Behind a mower's blades, the deck ends in a steel wall. This part hangs from the wall's outer face and closes some of the gap below it.

Heights are from the line of the fixing bolts:

- five M6 bolts at 140 mm pitch, the middle one on the machine's centre;
- the wall's lower edge, 22 mm down;
- a steel clamping strip over the part, 632 mm long, from 12 mm above to 12 mm below the bolts;
- the blades' circle, 67 mm ahead of the wall's outer face and 8 to 13 mm down.

It must stop low-flying stones and drag over the ground at low cuts, in both directions of travel. Even folded forward under the wall, it must not reach the blades' circle. 300 a year, for outdoor use.

Reversing at a low cut folds this curtain forward, towards the blades, so its free length is the size that matters. It hangs 44 mm below the wall. Folded flat under the edge it still ends 23 mm short of the blades' circle.

It is a plain rectangle of 4 mm rubber sheet, 632 × 78 mm, cut flat with five 6.6 mm holes. Rubber gives way to the ground and springs back. A flat cut piece needs no mould, and a worn one is easily replaced.

The top edge and the length match the clamping strip, so the whole upper band is held and the bolts do not tear out. The corners are rounded to 4 mm.

The model, in CadQuery:

```python
"""Rear curtain."""

import cadquery as cq

CURTAIN_H = 78
CURTAIN_T = 4
STRIP_H = 24
CURTAIN_HALF = 316
CURTAIN_XS = (-280, -140, 0, 140, 280)
CLEAR = {5: 5.5, 6: 6.6, 8: 9, 10: 11, 12: 13.5}

half = CURTAIN_HALF
xs = CURTAIN_XS

result = (
    cq.Workplane("XY")
    .box(2 * half, CURTAIN_H, CURTAIN_T)
    .edges("|Z")
    .fillet(4)
    .translate((0, (STRIP_H - CURTAIN_H) / 2, 0))
    .faces(">Z")
    .workplane(origin=(0, 0, 0))
    .pushPoints([(x, 0) for x in xs])
    .hole(CLEAR[6])
)
```
